- Needed: 600 a year. Joins a motor's magnet ring and a resolver's rotor ring to a vertical shaft, in vacuum.
- Zero is the shaft's lower end face: 50 across, six M4 threads on a 42 circle, a 3 mm dowel on the same circle, midway between two threads, standing out 4.
- A loose spacer, 50 to 54 across, has its underside at 3.5. The hub must push it up to clamp the bearings' inner rings.
- Magnet ring: bore 98, outside 112, from −11.5 to 6.5. Resolver ring: bore 98, from 13 to 18. Both are glued. A thin steel guard of 112.2 bore slides over the magnet ring from below, and reaches up to 11.5.
- Fixed parts: a sleeve of 114 bore all round, its foot at −12.2, and a ring 88 across whose underside is at 4.6.
- In one hub of each robot a separate 32 mm shaft turns through the middle; in the other a 30 mm bar must reach the shaft's end from below.
- Torque: 12 N m peak.

The fixed 88 mm ring hangs down inside the hub, so the shape is a drum with a web: bore 92, outside 97.9, a wall of about 3 mm. A 112 collar between 6.5 and 13 gives both glued rings a face to locate on.

The web is 9 thick with its top at 3.5, where it meets the spacer. The shaft enters a 50.04 seat whose floor stops 0.4 short of the shaft's end, so the six M4 clamp the bearings and never bottom out. At about 2.6 kN a screw, friction on the spacer holds 6 × 2.6 kN × 0.15 × 26 mm = 61 N m, five times the peak. The dowel enters a radial slot, since the seat does the centring.

A 34 bore clears the 32 mm shaft by 1 mm and lets the bar through. Aluminium keeps the inertia low. Shaft seat and resolver seat are turned in one chucking, because the angle reading depends on both.

The model, in OpenSCAD:

```openscad
// Rotor hub, the same way up as on its shaft. z = 0 lies 20.5 below the shaft's lower end face.

$fn = 240;
eps = 0.01;

LEAD = 0.5;  // lead-in chamfer
BREAK = 0.3;  // broken edge
SLIP = 0.04;
BOND = 0.1;
DOWEL_FIT = 0.02;  // a dowel is this tight in one piece and this free in the other
CLAMP_GAP = 0.4;  // a piece that clamps a bearing pair stands this clear of every other face; a pair may be 0.25 under its width
CLEAR_4 = 4.5;

SLOT_TRAVEL = 2;  // a dowel that only clocks a piece enters a slot that is this much longer than wide
ROTOR_D = 112;
ROTOR_BORE = 98;
MOTOR_Z = 11;
MOTOR_STACK = 14;
MAGNET_OVER = 2;
RESOLVER_Z = 34;
RESOLVER_STACK = 4;
RESOLVER_ROTOR_H = 5;
JOURNAL_D = 50;
MAGNET_Z = MOTOR_Z - MAGNET_OVER;
MAGNET_TOP = MOTOR_Z + MOTOR_STACK + MAGNET_OVER;
COLLAR_TOP = RESOLVER_Z + (RESOLVER_STACK - RESOLVER_ROTOR_H) / 2;
DRUM_BORE = 92;
DRUM_TOP = COLLAR_TOP + RESOLVER_ROTOR_H;
WEB_Z = 15;
WEB_TOP = 24;
SHAFT_END = 20.5;
SHAFT_BORE = 34;
HUB_FLOOR = SHAFT_END - CLAMP_GAP;  // the hub bears on the spacer, not on the shaft's end
HUB_SPOT_R = 21;
HUB_SPOT_COUNT = 6;
HUB_PIN_ANGLE = 30;
SHAFT_PIN_D = 3;

// A turned profile, given as [diameter, z] or [diameter, z, chamfer], as [radius, z] with the chamfers cut.
function outline(points) =
    let (n = len(points), corners = [for (p = points) [p[0] / 2, p[1]]])
    [for (k = [0 : n - 1])
        let (p = points[k], corner = corners[k])
        each len(p) > 2
            ? [for (side = [corners[(k + n - 1) % n], corners[(k + 1) % n]])
                corner + (side - corner) / norm(side - corner) * p[2]]
            : [corner]];

// A dowel's slot, which points at what centres the piece.
module dowel_slot(width) {
    hull()
        for (x = [-1, 1] * SLOT_TRAVEL / 2)
            translate([x, 0]) circle(d = width);
}

DRUM_D = ROTOR_BORE - BOND;
ROTOR_HUB = [
    [DRUM_BORE, MAGNET_Z, BREAK],
    [DRUM_D, MAGNET_Z, LEAD],
    [DRUM_D, MAGNET_TOP],
    [ROTOR_D, MAGNET_TOP, BREAK],
    [ROTOR_D, COLLAR_TOP, BREAK],
    [DRUM_D, COLLAR_TOP],
    [DRUM_D, DRUM_TOP, LEAD],
    [DRUM_BORE, DRUM_TOP, BREAK],
    [DRUM_BORE, WEB_TOP],
    [JOURNAL_D + SLIP, WEB_TOP, LEAD],
    [JOURNAL_D + SLIP, HUB_FLOOR],
    [SHAFT_BORE, HUB_FLOOR, BREAK],
    [SHAFT_BORE, WEB_Z, BREAK],
    [DRUM_BORE, WEB_Z]
];

module hub() {
    difference() {
        rotate_extrude() polygon(outline(ROTOR_HUB));
        translate([0, 0, WEB_Z - eps])
            linear_extrude(HUB_FLOOR - WEB_Z + 2 * eps) {
                for (k = [0 : HUB_SPOT_COUNT - 1])
                    rotate(k * 360 / HUB_SPOT_COUNT)
                        translate([HUB_SPOT_R, 0]) circle(d = CLEAR_4);
                rotate(HUB_PIN_ANGLE)
                    translate([HUB_SPOT_R, 0]) dowel_slot(SHAFT_PIN_D + DOWEL_FIT);
            }
    }
}

hub();
```
